Hold the tail of a sealed controller down on a 30 mm carbon tube. The controller's cast floor must not bend when the screws are tightened, and the tube must not be crushed.

All heights are from the tube's axis. The controller has two ears, one on each side, with flat undersides at 15 mm. M2.5 × 10 screws come down through them, 21.5 mm to either side of the axis; the ears are 4 mm thick and 6.4 mm wide along the tube. Your part is lined below the axis with firm foam tape, 8 mm wide and 1 mm thick. Squeezed to 0.7 mm, the tape grips the tube with about 70 N, and that is the hold we want. The part goes on from underneath. Vibration, spray. One per arm, 2,000 arms a year.

If the screws pulled the strap against the tube, their force would bend the controller's floor. So the strap's ears seat solid on the controller's, and only the foam sets the grip. An inner radius of 15.7 mm leaves the tape 0.7 mm round the 30 mm tube.

The band matches the tape at 8 mm wide and is 1.5 mm thick below the tube. Each side carries 35 N on 12 mm², about 3 MPa, so stiffness and handling decide here, not strength. Above the axis the inside flares by 0.8 mm toward the top, which lets the strap slip over the tube.

The ears are 3.4 mm thick and tapped M2.5, 1.4 diameters of thread, so no loose nuts are needed in a field repair. It is milled from 6061: the outline from one side, then faced in soft jaws, rounded and tapped, and anodised against spray.

The part in CadQuery (millimetres):

```python
"""Strap."""

import cadquery as cq

TUBE_D = 30
SEAM_Z = 21
TRAY_H = 6
EAR_Y = 21.5
STRAP_WIDTH, STRAP_T, STRAP_EAR_T, STRAP_KNEE = 8, 1.5, 3.4, (18.6, 8)
LINER_GAP = 0.7

STRAP_TOP, STRAP_R = SEAM_Z - TRAY_H, TUBE_D / 2 + LINER_GAP
STRAP_REACH = EAR_Y + STRAP_WIDTH / 2 - 0.5


def strap_section():
    """The strap across the tube."""
    inner, outer, under = STRAP_R, STRAP_R + STRAP_T, STRAP_TOP - STRAP_EAR_T
    return (
        cq.Workplane("YZ")
        .moveTo(-inner, 0)
        .threePointArc((0, -inner), (inner, 0))
        .lineTo(inner + 0.8, STRAP_TOP)
        .lineTo(STRAP_REACH, STRAP_TOP)
        .lineTo(STRAP_REACH, under)
        .lineTo(STRAP_KNEE[0], under)
        .lineTo(*STRAP_KNEE)
        .lineTo(outer, 0)
        .threePointArc((0, -outer), (-outer, 0))
        .lineTo(-STRAP_KNEE[0], STRAP_KNEE[1])
        .lineTo(-STRAP_KNEE[0], under)
        .lineTo(-STRAP_REACH, under)
        .lineTo(-STRAP_REACH, STRAP_TOP)
        .lineTo(-inner - 0.8, STRAP_TOP)
        .close()
    )


under = STRAP_TOP - STRAP_EAR_T
strap = (
    strap_section()
    .extrude(STRAP_WIDTH / 2, both=True)
    .edges("|X")
    .filter(lambda e: abs(e.Center().z - under) < 0.01 and abs(e.Center().y) < EAR_Y)
    .fillet(1.6)
)
strap = strap.intersect(
    cq.Workplane("XY").slot2D(2 * STRAP_REACH, STRAP_WIDTH, 90).extrude(TUBE_D, both=True)
)
holes = (
    cq.Workplane("XY", origin=(0, 0, STRAP_TOP))
    .pushPoints([(0, EAR_Y), (0, -EAR_Y)])
    .circle(2.5 / 2)
    .extrude(-(STRAP_EAR_T + 1))
)

result = strap.cut(holes)
```
